Two aluminium pots enclose a generator that stands in the rain, and your gasket keeps water out of their joint. Datum: the common axis, and the lower pot's flat rim at z = 0.

The upper pot's facing surface is at z = 2.4, ± 0.3 from one unit to the next. Outside, a wall of 142 mm diameter surrounds the joint. Inside, the stator, 130 ± 0.06 mm across, stands up through it.

The upper surface is unbroken only from radius 68.5 to 71. At four places on a 142 mm circle a 5.5 mm screw hole interrupts it; there the surface reaches in to radius 65.75. Water can come down the screw holes, so they count as outside.

The joint is closed once, and opened only for repair. -40 to 80 °C, IP54, 5,000 pieces a year.

A flat ring from sheet is enough, cut on a steel-rule die, which is cheap at this number. EPDM stands weather and 80 °C, and stays elastic at -40 °C.

The joint's height varies by 0.6 mm in all, so the sheet has to be thick. At 3 mm it is squeezed by 20% in the middle, and by 10 to 30% at the limits. A 2.5 mm sheet would be loose at the widest joint of 2.7 mm. Sheet of 3 mm is commonly sold at ± 0.3 mm, though, and at 2.7 mm it would only just touch there. So each sheet must be gauged, and none under 2.9 mm cut: the squeeze then stays between 7 and 36%.

The bore of 130.4 mm centres the ring on the stator, with 0.2 mm of play all round, and the outside of 141.2 mm clears the wall. At each screw I cut a 5.5 mm notch that is open to the outside. The ring then passes inside the screw and keeps 2.5 mm of contact on the boss, so water from the hole stays out. The notches' corners are rounded by 1 mm, so that no pointed tips catch or fold over when the ring goes in.

CAD program (build123d, mm):

```python
"""Housing gasket."""

from build123d import *

CASE_ROUND = 1
GASKET_D = 141.2
GASKET_BORE = 130.4
GASKET_T = 3
BOLTS, BOLT_PCD, BOLT_HOLE_D = 4, 142, 5.5


def gasket_outline():
    """A circle with a notch for each screw."""
    with BuildSketch() as outline:
        Circle(GASKET_D / 2)
        with PolarLocations(BOLT_PCD / 2, BOLTS):
            Circle(BOLT_HOLE_D / 2, mode=Mode.SUBTRACT)
        fillet(outline.vertices(), CASE_ROUND)
    return outline.sketch


outline = gasket_outline()
with BuildPart() as gasket:
    extrude(outline, GASKET_T, dir=(0, 0, 1))
    Hole(GASKET_BORE / 2)

result = gasket.part
```
